Eight capped microtubes (body 10.8 mm, rim 13 × 1.2 mm, 40 mm long, 3 g full) spin at 6000 rpm in this carrier, with their tips about 50 mm from the shaft; each pulls outward with 43 N. It is fixed to a knurled brass hub, 10 mm in diameter and 10 mm long, whose M3 set screw lies 2.7 mm above the hub's foot and is reached from the side with a hex key. From that foot, a domed cover leaves 59 mm of radius at the same height and 38 mm of height at the shaft, while a rubber umbrella on the same shaft, 14 mm in radius, lies 0.3 mm below. Balance matters, as does washing in detergent or 70% alcohol. Yearly need: 10,000.

I mould ABS round the hub, so the knurl carries the torque and no joint can loosen. The gate is at the centre and the walls are even, for balance; the sprue is drilled out to a 2.5 mm hole.

Holes of 11.0 mm take the 10.8 mm bodies. They sit 22.5 mm from the shaft, 14.5 mm up, at 45°, which puts the tips at 22.5 + 39 × 0.707 = 50 mm. Rims are then 4 mm apart.

At 45° the 43 N splits into 30 N along the tube and 30 N across it. A flat seat of 13.4 mm takes the first through the rim. For the second, two ribs 1.6 mm thick stand under the skirt behind each tube and support it to about 18 mm below its mouth, near its centre of mass. The skirt is 91 mm wide and ends 6.7 mm above the hub's foot, so the key passes beneath it to a 3.4 mm hole in the stem.

The model, in FreeCAD:

```python
"""Rotor."""

import math
import FreeCAD as App
import Part
from FreeCAD import Vector

WALL = 2
PLACES = 8
TUBE_HOLE = 11
TUBE_ANGLE = 45
HOLE_R, HOLE_Z, DISH_Z, DISH_T = 22.5, 14.5, 7.2, 2.8
SKIRT_R, SKIRT_Z, SKIRT_TOP, BEAD_R, BEAD_Z, STEM_D = 45.5, 6.7, 18.7, 33.7, 22.2, 13
SEAT_D, SEAT_DEPTH, LEAD_IN = 13.4, 0.2, 0.5  # for a tube's rim
RIB_Y, RIB_T, RIB_Z, RIB_R, SKIRT_LAND = 2.2, 1.6, 5.2, 41, 2.6
HUB_D = 10
HUB_L = 10
SET_Z = 2.7
SET_HOLE = 3.4
VENT_D = 2.5

ORIGIN = Vector(0, 0, 0)
X = Vector(1, 0, 0)
Y = Vector(0, 1, 0)
Z = Vector(0, 0, 1)


def tube_places():
    """The mouth of each tube hole; z points out of it."""
    mouth = App.Placement(Vector(HOLE_R, 0, HOLE_Z), App.Rotation(Y, -TUBE_ANGLE))
    return [App.Placement(ORIGIN, App.Rotation(Z, i * 360 / PLACES)) * mouth for i in range(PLACES)]


def profile(corners, radii={}):
    """A face in the XZ plane; radii gives the fillet of a corner by its index."""
    points = [Vector(x, 0, z) for x, z in corners]
    bends = []  # start, middle and end of each corner
    for n, p in enumerate(points):
        if n not in radii:
            bends.append((p, p, p))
            continue
        r = radii[n]
        u = (points[n - 1] - p).normalize()
        v = (points[(n + 1) % len(points)] - p).normalize()
        half = u.getAngle(v) / 2
        middle = p + (u + v).normalize() * (r / math.sin(half) - r)
        bends.append((p + u * (r / math.tan(half)), middle, p + v * (r / math.tan(half))))
    edges = []
    for n, (start, middle, end) in enumerate(bends):
        edges.append(Part.LineSegment(bends[n - 1][2], start).toShape())
        if n in radii:
            edges.append(Part.Arc(start, middle, end).toShape())
    return Part.Face(Part.Wire(edges))


def rectangle(x, length, width, z):
    """A rectangular wire centred on (x, 0, z)."""
    a, b = length / 2, width / 2
    return Part.makePolygon([Vector(x - a, -b, z), Vector(x + a, -b, z), Vector(x + a, b, z),
                             Vector(x - a, b, z), Vector(x - a, -b, z)])


slope = math.radians(TUBE_ANGLE)
dish = lambda z, depth=0: (HOLE_R + (z - HOLE_Z) / math.tan(slope) + depth / math.sin(slope), z)

# at speed a tube leans on a pair of them, which reach to its centre of mass and stand clear of the hole's edge
grow = 2 * 15 * math.tan(math.radians(0.55))
rib = Part.makeLoft([rectangle(35, 20, RIB_T, RIB_Z), rectangle(35, 20 + grow, RIB_T + grow, RIB_Z + 15)], True, True)
side = profile([(32, RIB_Z + 5.5), (RIB_R - 3.5, RIB_Z), (RIB_R, RIB_Z), (SKIRT_R - 1.6, SKIRT_Z + 1), (31, 19.5)])
rib = rib.common(side.translated(Vector(0, -2, 0)).extrude(Vector(0, 4, 0)))

corners = [(0, HUB_L), (HUB_D / 2, HUB_L), (HUB_D / 2, 0), (STEM_D / 2 - 0.1, 0), (STEM_D / 2, DISH_Z - WALL), dish(DISH_Z - WALL, DISH_T),
           dish(SKIRT_TOP - 0.7, DISH_T), (SKIRT_R - SKIRT_LAND, SKIRT_Z), (SKIRT_R, SKIRT_Z), (SKIRT_R - 0.05, SKIRT_Z + 1.5), (BEAD_R, SKIRT_TOP),
           (BEAD_R - 0.05, BEAD_Z), dish(BEAD_Z), dish(DISH_Z), (STEM_D / 2, DISH_Z), (STEM_D / 2 - 0.1, HUB_L + WALL), (0, HUB_L + WALL)]
radii = {11: 2, 12: 2}
radii.update({n: 0.8 for n in (4, 5, 6, 9, 10, 13, 14, 15)})
section = profile(corners, radii).rotated(ORIGIN, Z, 180 / PLACES)  # the seam runs between two tube holes
rotor = section.revolve(ORIGIN, Z, 360)

ribs = [rib.translated(Vector(0, y, 0)).rotated(ORIGIN, Z, i * 360 / PLACES) for i in range(PLACES) for y in (-RIB_Y, RIB_Y)]
rotor = rotor.fuse(ribs).removeSplitter()

# seat, lead-in and hole of a tube
tube = profile([(0, -26), (TUBE_HOLE / 2, -26), (TUBE_HOLE / 2, -LEAD_IN), (TUBE_HOLE / 2 + LEAD_IN + 0.05, 0),
                (SEAT_D / 2, 0), (SEAT_D / 2 + 1.5, 1.4), (0, 1.4)]).revolve(ORIGIN, Z, 360)
tube = tube.translated(Vector(0, 0, -SEAT_DEPTH))
rotor = rotor.cut([tube.transformed(place.toMatrix()) for place in tube_places()])

rotor = rotor.cut(Part.makeCylinder(VENT_D / 2, BEAD_Z))
rotor = rotor.cut(Part.makeCylinder(SET_HOLE / 2, STEM_D, Vector(0, 0, SET_Z), X))

result = rotor.removeSplitter()
Part.show(result)
```
